An upright plate carries the shoulder drive of a small robot arm, with the motor on one face and the reducer on the other. Measure from the shoulder axis, x across and z up. The motor has a 50 mm pilot and four M5 screws on a 70 mm circle. The reducer has a 60 mm pilot, a 90 mm flange sealed by an O-ring just outside the pilot, and six M5 screws on an 81 mm circle. The room behind it must be greased from outside. The plate is screwed to the edge of a 10 mm turntable at z = −38.5 (M4 at x = ±28, 4 mm dowels at ±10) and to two gussets at x = ±39 (M4 at z = 26 and −14). Two stop pins with 18 mm shanks stand 56 mm from the axis, 117.8° either side of upright, and take 1.9 kN, 17.5 mm off the face. A 4 mm gauge pin passes at (30, 40). Peak torque is 82 N m; 20 a year.

Both drive halves must share one axis, so one milled plate of 6061 carries both pilots: a 50.02 mm bore for the motor and a 60.02 mm recess for the reducer. It is 12 mm thick because the motor's M5 holes lie under the reducer's O-ring and must stay blind. Drilled 9.1 mm deep, they leave 2.9 mm under the seal.

The upper part is 90 mm wide, the same as the reducer's flange. The foot widens to 130 mm to take the stop pins, with 6.5 mm of metal outside their holes. At 1.9 kN a pin presses on the mouth of its hole with about 115 MPa, which 6061-T6 bears. Screws to the turntable and gussets are counterbored from the reducer's side. A drilled hole from the top edge brings grease into the room behind the reducer and is tapped M4 for a plug.

The part in build123d (millimetres):

```python
"""Shoulder plate, drawn lying flat about the shoulder axis: the brief's z is y here, and z runs from the reducer's face, at 0, to the motor's."""

import math
from collections import namedtuple
from build123d import *

J2_Z = 278
Thread = namedtuple("Thread", "pitch hole head sink key")
METRIC = {2: Thread(0.4, 2.4, 3.8, 4.4, 1.5), 2.5: Thread(0.45, 2.9, 4.5, 5, 2), 2.9: Thread(1.3, 3.4, 5.5, 6, 2), 3: Thread(0.5, 3.4, 5.5, 6, 2.5), 4: Thread(0.7, 4.5, 7, 8, 3), 5: Thread(0.8, 5.5, 8.5, 9.5, 4), 6: Thread(1, 6.6, 10, 11, 5)}
COUNTERSINKS = {2.5: 5.7, 3: 6.8}
SLIP = 0.02
LEAD_IN = 0.3
Servo = namedtuple("Servo", "name watts frame pilot pilot_h pcd m bolts shaft shaft_l end flange stator brake cap plug_y grams")
SERVO_60 = Servo("Shoulder servo", 200, 60, 50, 3, 70, 5, 4, 11, 28, "keyed", 6, 47, 30, 22, 10, 1300)
Reducer = namedtuple("Reducer", "size rated peak pitch_d body flange spline length pilot pcd m angles ring rollers roller out out_pcd out_m out_n pin bore hub hub_from hub_to grams")
SIX = (30, 90, 150, 210, 270, 330)
REDUCER_20 = Reducer(20, 40, 82, 50.8, 72, 90, 10, 38, 60, 81, 5, SIX, 12, 29, 4.5, 54, 38, 5, 8, 4, 11, 21, -8, 18.5, 980)
REDUCER_17 = Reducer(17, 24, 54, 43.2, 63, 79, 8, 36, 54, 71, 4, SIX, 12, 25, 4, 46, 30, 5, 6, 4, 8, 18, -3, 16, 680)
RECESS = 1.5
PILOT_H = 2
GREASE_REACH, GREASE_BEHIND = 30, 4.5  # depth of each grease hole, and its distance behind the reducer
STOP_STEP = 2
J2_STOP_R = 56
J2_STOP_ANGLE = 117.8
J2_STOP_D = 20
ZERO_D = 4
J2_ZERO = (30, 40)
TOP_T = 10
TOP_Z = 218
SHOULDER_W, SHOULDER_T, SHOULDER_Y, SHOULDER_TOP, SHOULDER_CHAMFER = 90, 12, 30, 47, 12
SHOULDER_FOOT, SHOULDER_FOOT_TOP, SHOULDER_WAIST, SHOULDER_FILLET = 130, -17, 3, 10  # it widens to carry the stops
TURNTABLE_T = 10
TURNTABLE_SCREW_X = 28
TURNTABLE_PIN_X = 10
GUSSET_X = 39
GUSSET_SCREW_ZS = (26, -14)
X, Y, Z, SIDES = Vector(1, 0, 0), Vector(0, 1, 0), Vector(0, 0, 1), (-1, 1)
DOWN = (Align.CENTER, Align.CENTER, Align.MAX)


def at(x, y, z, normal=Z, along=None):
    """A place with its z along normal, and its x along the given direction."""
    return Plane((x, y, z), x_dir=along or (Y if abs(normal.X) > 0.9 else X), z_dir=normal).location


def ring(place, pcd, angles):
    return [place * Rot(0, 0, a) * Pos(pcd / 2, 0) for a in angles]


WORLD, FLIP = Location(), Rot(180, 0, 0)
J1_Z = TOP_Z - TOP_T - REDUCER_17.spline
TURNTABLE_Z = J1_Z + REDUCER_17.length - RECESS - J2_Z
SHOULDER_PLATE_AT = at(0, SHOULDER_Y + SHOULDER_T, 0, -Y)
J2_AT, J2_MOTOR_AT = at(0, SHOULDER_Y + SHOULDER_T, 0, Y, Z), at(0, SHOULDER_Y, 0, Y, Z)
Screws = namedtuple("Screws", "m length grip spots kind", defaults=["Screw"])
Pins = namedtuple("Pins", "d length deep spots")  # deep: how far it is pressed in


def servo_screws(s, place, length):
    return Screws(s.m, length, s.flange, [p * FLIP for p in ring(place, s.pcd, range(45, 360, 360 // s.bolts))])


def grease_plug(unit, reach, behind=GREASE_BEHIND):
    return Screws(4, 4, 0, [unit * at(reach, 0, -behind, X)], "Set screw")


J2_PLUG = grease_plug(J2_AT, SHOULDER_TOP)
TURNTABLE_SCREWS = Screws(4, 16, 7.5, [at(s * TURNTABLE_SCREW_X, SHOULDER_Y, TURNTABLE_Z + TURNTABLE_T / 2, Y) for s in SIDES])
TURNTABLE_PINS = Pins(4, 10, 5, [at(s * TURNTABLE_PIN_X, SHOULDER_Y, TURNTABLE_Z + TURNTABLE_T / 2, Y) for s in SIDES])
GUSSET_BACK_SCREWS = Screws(4, 16, 7.5, [at(s * GUSSET_X, SHOULDER_Y, z, Y) for s in SIDES for z in GUSSET_SCREW_ZS])
J2_SCREWS, J2_MOTOR_SCREWS = Screws(5, 20, REDUCER_20.spline, ring(J2_AT, REDUCER_20.pcd, SIX)), servo_screws(SERVO_60, J2_MOTOR_AT, 12)
J2_STOPS = ring(J2_AT, 2 * J2_STOP_R, (J2_STOP_ANGLE, -J2_STOP_ANGLE))


def holes(spots, d, depth, start=0):
    with Locations(*[s * Pos(0, 0, start) for s in spots]):
        Cylinder(d / 2, depth, align=DOWN, mode=Mode.SUBTRACT)


def own(place, spots):
    return [place.inverse() * s for s in spots]


def seat(place, spots, d, depth):
    """A bore that centres something, with its lead-in."""
    holes(own(place, spots), d, depth)
    with Locations(*own(place, spots)):
        Cone(d / 2, d / 2 + LEAD_IN, LEAD_IN, align=DOWN, mode=Mode.SUBTRACT)


def clearance(place, screws, sunk=0):
    spots = own(place, screws.spots)
    holes(spots, METRIC[screws.m].hole, screws.grip, screws.grip)
    if sunk:
        holes(spots, METRIC[screws.m].sink, sunk, screws.grip + sunk)
    if screws.kind == "Countersunk screw":
        with Locations(*[s * Pos(0, 0, screws.grip) for s in spots]):
            Cone(1, COUNTERSINKS[screws.m] / 2, COUNTERSINKS[screws.m] / 2 - 1, align=DOWN, mode=Mode.SUBTRACT)


def tapped(place, screws, through=0):
    """Through that thickness, or blind: the thread runs 1.5 pitches past the screw's tip, the drill 2 more."""
    spots, pitch = own(place, screws.spots), METRIC[screws.m].pitch
    depth = through or math.ceil(2 * (screws.length - screws.grip + 1.5 * pitch)) / 2
    holes(spots, screws.m, depth)
    if not through:
        holes(spots, screws.m - pitch, depth + 2 * pitch)


def slipped(place, pins, through=0):
    spots, out = own(place, [s * FLIP for s in pins.spots]), pins.length - pins.deep
    holes(spots, pins.d + SLIP, through or out + 0.5)
    if not through:
        holes(spots, pins.d - 0.2, out + 1.7)


def for_servo(place, s, face, screws, thickness, blind=False):
    """The pilot bore and tapped holes of a servo's standard flange."""
    seat(place, [face * FLIP], s.pilot + SLIP, thickness)
    tapped(place, screws, 0 if blind else thickness)


def zero_hole(place, spot, thickness):
    holes(own(place, [spot]), ZERO_D + SLIP, thickness)


def grease_hole(place, plug):
    """Into the room behind a reducer, tapped at its mouth."""
    holes(own(place, plug.spots), plug.m - METRIC[plug.m].pitch, GREASE_REACH)
    tapped(place, plug)


def outline(*points, plane=Plane.XY, radius=0, round_at=()):
    with BuildSketch(plane) as sketch:
        with BuildLine():
            Polyline(*points, close=True)
        make_face()
        if radius:
            fillet([v for v in sketch.vertices() if any(math.dist((v.X, v.Y), points[k]) < 1e-6 for k in round_at)], radius)
    return sketch.sketch


def both_sides(*points):
    """An outline that is symmetric about y, from its right half."""
    return [*points, *[(-x, y) for x, y in reversed(points)]]


half, foot, place = SHOULDER_W / 2, SHOULDER_FOOT / 2, SHOULDER_PLATE_AT
with BuildPart() as plate:
    points = both_sides((foot, TURNTABLE_Z), (foot, SHOULDER_FOOT_TOP), (half, SHOULDER_WAIST), (half, SHOULDER_TOP - SHOULDER_CHAMFER), (half - SHOULDER_CHAMFER, SHOULDER_TOP))
    extrude(outline(*points, radius=SHOULDER_FILLET, round_at=(1, 2, 7, 8)), amount=SHOULDER_T)
    seat(place, [J2_AT], REDUCER_20.pilot + SLIP, PILOT_H + 0.2)
    for_servo(place, SERVO_60, J2_MOTOR_AT, J2_MOTOR_SCREWS, SHOULDER_T, blind=True)  # they lie under the reducer's O-ring
    tapped(place, J2_SCREWS, SHOULDER_T)
    seat(place, J2_STOPS, J2_STOP_D - STOP_STEP, SHOULDER_T)
    zero_hole(WORLD, Pos(*J2_ZERO, SHOULDER_T), SHOULDER_T)
    clearance(place, TURNTABLE_SCREWS, sunk=SHOULDER_T)
    clearance(place, GUSSET_BACK_SCREWS, sunk=SHOULDER_T)
    slipped(place, TURNTABLE_PINS, SHOULDER_T)
    grease_hole(place, J2_PLUG)

result = plate.part
```
